This crank carries the right pedal of a motor-driven leg trainer. The datum is the shaft's axis and the crank's inner face.

- Shaft: a square of 15.03 mm, 11.5 mm long from the datum face, ending in an M8 thread. A bolt with a 24 mm washer must clamp the crank.
- Pedal: right-hand 9/16 × 20 thread, 9.5 mm long, then a 2.5 mm relief, with a 24 mm collar that seats on the outer face. It is moved between radii of 70 and 125 mm.
- Load: 433 N at the 70 mm position or 307 N at 125 mm, acting 118.5 mm outward from the datum face, in any direction and reversing each turn.
- The crank turns past fixed screw heads 2.3 mm inside the datum face. The pedal's housing starts 22.5 mm outside it.
- 500 a year, used indoors beside bare legs.

Shaft and pedal both ask for a flat bar 12 mm thick: the pedal's thread and relief fill it, and the shaft's square ends 0.5 mm short, so the washer clamps the crank and not the shaft. A flat plate also keeps clear of the screw heads inside.

I laser-cut it from S355 and finish the square by broaching, for a press fit at 15 mm. Both pedal threads are tapped, so changing the radius needs no other part.

The load acts 112.5 mm from the plate's middle. Beside the square, 21.5 mm of width remains, less its rounded edges: 433 × 112.5 / 513 mm³ gives 95 MPa. With the pedal at 125 mm, the empty inner hole is the weak place, at about 86 MPa. Both leave room for reversing load.

The plate tapers from 37 mm at the shaft to 26 mm at the tip, following the moment, and its outer corners are rounded. That rounds only the outline: the edges round both faces would still turn beside bare legs as sharp as the laser leaves them. So I mill a 1 mm radius along the whole outline on both faces. The pedal's collar still seats fully: at the outer hole the flat face reaches at least 12.5 mm from the pedal's axis, and the collar 12 mm.

The model, in build123d:

```python
"""Right leg crank."""

import math
from build123d import *

def sin(angle):
    return math.sin(math.radians(angle))


def tan(angle):
    return math.tan(math.radians(angle))


LEG_SQUARE = 15
PEDAL_RADII = (70, 125)
LEG_CRANK_T = 12
LEG_CRANK_EDGE_R = 1  # it turns beside bare legs
PEDAL_THREAD = 14.29


def corners(points):
    """The ends of each corner's round or chamfer: (start, middle of the arc or None, end)."""
    found = []
    for k, (u, v, *size) in enumerate(points):
        here = Vector(u, v)
        if not size:
            found.append((here, None, here))
            continue
        back, on = ((Vector(*points[(k + step) % len(points)][:2]) - here).normalized() for step in (-1, 1))
        half = back.get_angle(on) / 2
        cut = size[0] / tan(half) if size[0] > 0 else -size[0]
        middle = here + (back + on).normalized() * size[0] * (1 / sin(half) - 1) if size[0] > 0 else None
        found.append((here + back * cut, middle, here + on * cut))
    return found


def outline(points, plane=Plane.XY):
    """A sketch through the corners."""
    if sum(a[0] * b[1] - a[1] * b[0] for a, b in zip(points, points[1:] + points[:1])) < 0:
        points = points[::-1]
    ends = corners(points)
    with BuildSketch(plane) as sketch:
        with BuildLine():
            for (start, middle, end), (following, _, _) in zip(ends, ends[1:] + ends[:1]):
                if middle is not None:
                    ThreePointArc(start, middle, end)
                elif (end - start).length > 1e-6:
                    Line(start, end)
                if (following - end).length > 1e-6:
                    Line(end, following)
        make_face()
    return sketch.sketch


with BuildPart() as crank:
    with BuildSketch():
        add(outline([(-19, -19, 18), (PEDAL_RADII[1] + 14, -13, 12), (PEDAL_RADII[1] + 14, 13, 12), (-19, 19, 18)]))
        Rectangle(LEG_SQUARE, LEG_SQUARE, mode=Mode.SUBTRACT)
        with Locations(*[(radius, 0) for radius in PEDAL_RADII]):
            Circle(PEDAL_THREAD / 2, mode=Mode.SUBTRACT)
    extrude(amount=LEG_CRANK_T)
    fillet([edge for face in crank.faces().filter_by(Axis.Z) for edge in face.outer_wire().edges()], LEG_CRANK_EDGE_R)  # the outline, on both faces

result = crank.part
```
